Two openings in the left side of a welded tube base need closing, to keep hands and dripped resin away from the works inside. Each opening is 785 mm wide and 345 mm high, between 60 mm square posts and rails. Expect the width to vary by a millimetre or so from frame to frame.

The posts carry M5 threads in the faces that look into the opening, 15 mm back from the frame's outer face, 120 mm above and below mid-height. They are reached from inside the base. The panel should finish flush with the outer face and show no screws. It carries no load beyond a knee or a passing trolley. The hall is dry and heated. Quantity: 120 a year.

Flush and without visible screws means that the fixings must sit on returns inside the opening. I fold a shallow pan from 1.5 mm DC01 steel and powder coat it.

The face is 781 x 341 mm, which leaves 2 mm all round for the welded frame's error. At each screw a shim fills that gap, so tightening does not pull the return outward.

The returns are 23 mm deep. The 5.5 mm holes lie 15 mm from the face, at ±120 mm in height, and an M5 button head 9.5 mm wide still rests fully on the sheet with about 3 mm to spare at the edge. Returns along the top and bottom carry no screws; they stiffen the long edges against a knee. The corners stay open, so there is nothing to weld or grind, and the four bends do not collide.

CAD program (CadQuery, mm):

```python
"""Side panel."""

import cadquery as cq

DEPTH = 1750
TUBE = 60
UNDER = 105
MID = 570
OPENING_H = MID - UNDER - 2 * TUBE
SIDE_OPENING = (DEPTH - 3 * TUBE) / 2
SKIN, PANEL_RETURN, PANEL_GAP, PANEL_SCREW_IN, PANEL_SCREW_PITCH = 1.5, 23, 2, 15, 240
CLEAR = {3: 3.4, 4: 4.5, 5: 5.5, 6: 6.6, 8: 9, 10: 11}


def both(half):
    return -half, half


def folded(width, depth, length, t):
    """A sheet in x and z with two returns toward +y, bent along z; the inside radius is t."""
    outside = (
        cq.Workplane("XY")
        .box(width, depth, length, centered=(True, False, True))
        .edges("|Z and <Y")
        .fillet(2 * t)
    )
    inside = (
        cq.Workplane("XY", origin=(0, t, 0))
        .box(width - 2 * t, depth, length, centered=(True, False, True))
        .edges("|Z and <Y")
        .fillet(t)
    )
    return outside.cut(inside)


def pan(width, height, depth):
    """A sheet in x and z with four returns toward +y and open corners."""
    sides = folded(width, depth, height - 4 * SKIN - 1, SKIN)
    ends = folded(height, depth, width - 4 * SKIN - 1, SKIN).rotate((0, 0, 0), (0, 1, 0), 90)
    return sides.union(ends)


def make_screwed_panel(width, height, heights):
    screws = (
        cq.Workplane("YZ")
        .pushPoints([(PANEL_SCREW_IN, z) for z in heights])
        .circle(CLEAR[5] / 2)
        .extrude(width / 2, both=True)
    )
    return pan(width - 2 * PANEL_GAP, height - 2 * PANEL_GAP, PANEL_RETURN).cut(screws)


result = make_screwed_panel(SIDE_OPENING, OPENING_H, both(PANEL_SCREW_PITCH / 2))
```
